Lower plate of a six-legged walker's body; one a year, outdoors. Datum: plate centre, upper face; x across, y rearward, mm.

- Hip axes (±260; 0, ±375): bearing housings from below, pilot 54, M6 on a 48 square, 2 kN sideways. A leg's 25 journal must leave outward.
- Swing drives (±128.9; −265, −110, 265), sliding ±3 along the line from their hip (40° to x). Each passes an eight-sided support, 60 along by 102 across, and has M5 on 56 × 92. M5 pairs held by the plate: 44 beyond the drive, ±13; 112 from the hip, ±16.
- Castor posts (±280, ±375): M6 on 50 × 76, flush above.
- M5 passing through: (±165, ±187), (0, ±165), (±168, ±455).
- M5 held by the plate: (±205; ±140, ±420), earth (34, 76).
- M4: (±12, −327).
- Socket 32 at (34, 130); lead sleeve 6 at (0, −355).

Nearly everything here is a hole or an outline in one plane, so I laser-cut it from 6 mm 6061-T6 plate. The six bearing pilots need a better edge than the laser leaves and are finished on a router; threads and countersinks follow in a jig.

The outline is 940 mm long and 460 wide at the waist, with 190 mm lobes out to 670 at the hips. That leaves 30 mm beyond the outer castor screws at x = 305. A 32 mm slot runs from each hip axis to the edge, so a 25 mm journal slides out easily.

Each drive gets an eight-sided window, 3 mm longer than the support at each end for its travel. Its screws run in slots 6 wide and 12 long. The window's slanted sides keep metal round those slots.

Six millimetres gives an M5 thread 7.5 turns and takes the M6 countersunk heads. Eight rounded windows between the fixings save mass.

The part in FreeCAD (millimetres):

```python
"""Floor plate."""

import FreeCAD as App
import Part
from FreeCAD import Vector

HIP_X = 260
HIP_PITCH = 375
CLEAR = {3: 3.4, 4: 4.5, 5: 5.5, 6: 6.6, 10: 10.5, 12: 12.5}
PLATE = 6
BODY_HALF_LENGTH, WAIST_X, LOBE, LOBE_R = 470, 230, 190, 30
FLOOR_HALF_WIDTH = 335
WALL_Y = 187
WALL_SCREW = 165
RAIL = 30
BEAM_Y = BODY_HALF_LENGTH - RAIL / 2
KEEL_X = 205
KEEL_SCREW_Y = (-420, -140, 140, 420)
PANEL_SCREW_X = 168
CASTER_X = 280
CASTER_POSTS = (50, 76)
TETHER_AT = (34, 130)
LEVEL_Y = -345
LEVEL_SENSOR = (56, 20)
SOCKET_HOLE = 32.5
LEVEL_WAY = (0, LEVEL_Y - LEVEL_SENSOR[1] / 2)
EARTH_AT = (TETHER_AT[0], 76)
BELT_CENTRES = 171.1
BELT_ANGLE = 40
BRIDGE = (68, 102, 50)
BRIDGE_SCREWS = (56, 92)
SUPPORT = (60, 18)
SUPPORT_ENDS = (20, 24)
TENSION_TRAVEL = 3
LUG_X = 44
LUG_SCREW = 13
HOUSING_PILOT = 54
HOUSING_SCREWS = 48
STUB_SLOT = 32  # with its housings, belt guard and swing drive off, a leg slides out sideways and takes its belt along
BELT_GUARD_SCREW = (112, 16)
LEAD_SLEEVE = 6
Z = Vector(0, 0, 1)
BOTH = (-1, 1)


def at(x, y, angle=0):
    """A place on the plate's top, turned by angle about z."""
    return App.Placement(Vector(x, y, 0), App.Rotation(Z, angle))


def grid(length, width):
    return [at(i * length / 2, j * width / 2) for i in BOTH for j in BOTH]


def put(shape, places):
    """A copy of the shape at each place."""
    return [shape.transformed(place.toMatrix()) for place in places]


def drill(places, d):
    return put(Part.makeCylinder(d / 2, PLATE, Vector(0, 0, -PLATE)), places)


def countersink(places, d):
    r, head = CLEAR[d] / 2, round(1.125 * d, 1)  # ISO 10642
    hole = Part.makeCylinder(r, PLATE, Vector(0, 0, -PLATE))
    cone = Part.makeCone(head, r, head - r, Vector(0, 0, 0), Vector(0, 0, -1))
    return put(hole.fuse(cone), places)


def block(length, width, y=0):
    return Part.makeBox(length, width, PLATE, Vector(-length / 2, y - width / 2, -PLATE))


def round_corners(shape, radius):
    """Fillet all the upright edges."""
    return shape.makeFillet(radius, [e for e in shape.Edges if e.BoundBox.ZLength > PLATE / 2])


def slot(centres, width):
    a, r = centres / 2, width / 2
    outline = [
        Part.LineSegment(Vector(-a, -r, 0), Vector(a, -r, 0)),
        Part.Arc(Vector(a, -r, 0), Vector(a + r, 0, 0), Vector(a, r, 0)),
        Part.LineSegment(Vector(a, r, 0), Vector(-a, r, 0)),
        Part.Arc(Vector(-a, r, 0), Vector(-a - r, 0, 0), Vector(-a, -r, 0)),
    ]
    return Part.Face(Part.Wire([g.toShape() for g in outline])).extrude(Vector(0, 0, -PLATE))


STATIONS = {(side, row): (at(side * HIP_X, row * HIP_PITCH, 90 - 90 * side), side * (1 if row < 0 else -1)) for side in (1, -1) for row in (-1, 0, 1)}
HIPS = [hip for hip, _ in STATIONS.values()]
BELT_LINES = [place * at(0, 0, 180 - toward * BELT_ANGLE) for place, toward in STATIONS.values()]
SWING_DRIVES = [line * at(BELT_CENTRES, 0) for line in BELT_LINES]
WALLS = [at(0, -WALL_Y), at(0, WALL_Y), at(0, 0, 90)]
CASTERS = [at(side * CASTER_X, row * HIP_PITCH) for row in BOTH for side in BOTH]


def wall_screws():
    return [wall * at(s * WALL_SCREW, 0) for wall in WALLS for s in BOTH]


def panel_screws():
    return grid(2 * PANEL_SCREW_X, 2 * BEAM_Y)


def housing_screws():
    return grid(HOUSING_SCREWS, HOUSING_SCREWS)


def level_screws():
    return [at(s * 12, LEVEL_Y + 18) for s in BOTH]


def belt_guard_screws():
    return [at(BELT_GUARD_SCREW[0], s * BELT_GUARD_SCREW[1]) for s in BOTH]


def lug_screws():
    return [at(0, s * LUG_SCREW) for s in BOTH]


def body(half_width):
    """The plate: a waist with a slotted lobe at each hip."""
    waist = block(2 * WAIST_X, 2 * BODY_HALF_LENGTH)
    lobes = [block(2 * half_width, LOBE, row * HIP_PITCH) for row in (-1, 0, 1)]
    plan = round_corners(waist.multiFuse(lobes).removeSplitter(), LOBE_R)
    stub = Part.makeBox(LOBE, STUB_SLOT, PLATE, Vector(0, -STUB_SLOT / 2, -PLATE))
    return plan.cut(put(stub, HIPS))


def support_window(margin):
    """The window in the floor for a pinion's support, with a margin round it."""
    x, y = SUPPORT[0] / 2 + margin, BRIDGE[1] / 2 + margin / 2
    end, side = (v / 2 + margin for v in SUPPORT_ENDS)
    points = [(x, -side), (x, side), (end, y), (-end, y), (-x, side), (-x, -side), (-end, -y), (end, -y)]
    outline = Part.makePolygon([Vector(px, py, 0) for px, py in points + points[:1]])
    return round_corners(Part.Face(outline).extrude(Vector(0, 0, -PLATE)), 3)


plate = body(FLOOR_HALF_WIDTH)

cuts = put(round_corners(block(140, 80), 20), grid(220, 770))
cuts += put(round_corners(block(110, 120), 20), [at(-115, 100), at(130, 110)])
cuts += put(round_corners(block(100, 90), 20), [at(0, s * 510 / 2) for s in BOTH])
# the drives slide here to tension their belts
cuts += put(support_window(TENSION_TRAVEL), SWING_DRIVES)
cuts += put(slot(2 * TENSION_TRAVEL, 6), [drive * hole for drive in SWING_DRIVES for hole in grid(*BRIDGE_SCREWS)])

cuts += drill(HIPS, HOUSING_PILOT)
cuts += drill([hip * hole for hip in HIPS for hole in housing_screws()], 6)
cuts += countersink([caster * hole for caster in CASTERS for hole in grid(*CASTER_POSTS)], 6)
cuts += drill([drive * at(LUG_X, 0) * hole for drive in SWING_DRIVES for hole in lug_screws()], 5)
cuts += drill([line * hole for line in BELT_LINES for hole in belt_guard_screws()], 5)
cuts += drill(wall_screws() + panel_screws(), CLEAR[5])
cuts += drill([at(s * KEEL_X, y) for s in BOTH for y in KEEL_SCREW_Y], 5)
cuts += drill(level_screws(), 4)
cuts += drill([at(*TETHER_AT)], SOCKET_HOLE)
cuts += drill([at(*EARTH_AT)], 5)  # bare metal round it
cuts += drill([at(*LEVEL_WAY)], LEAD_SLEEVE)

result = plate.cut(cuts).removeSplitter()
Part.show(result)
```
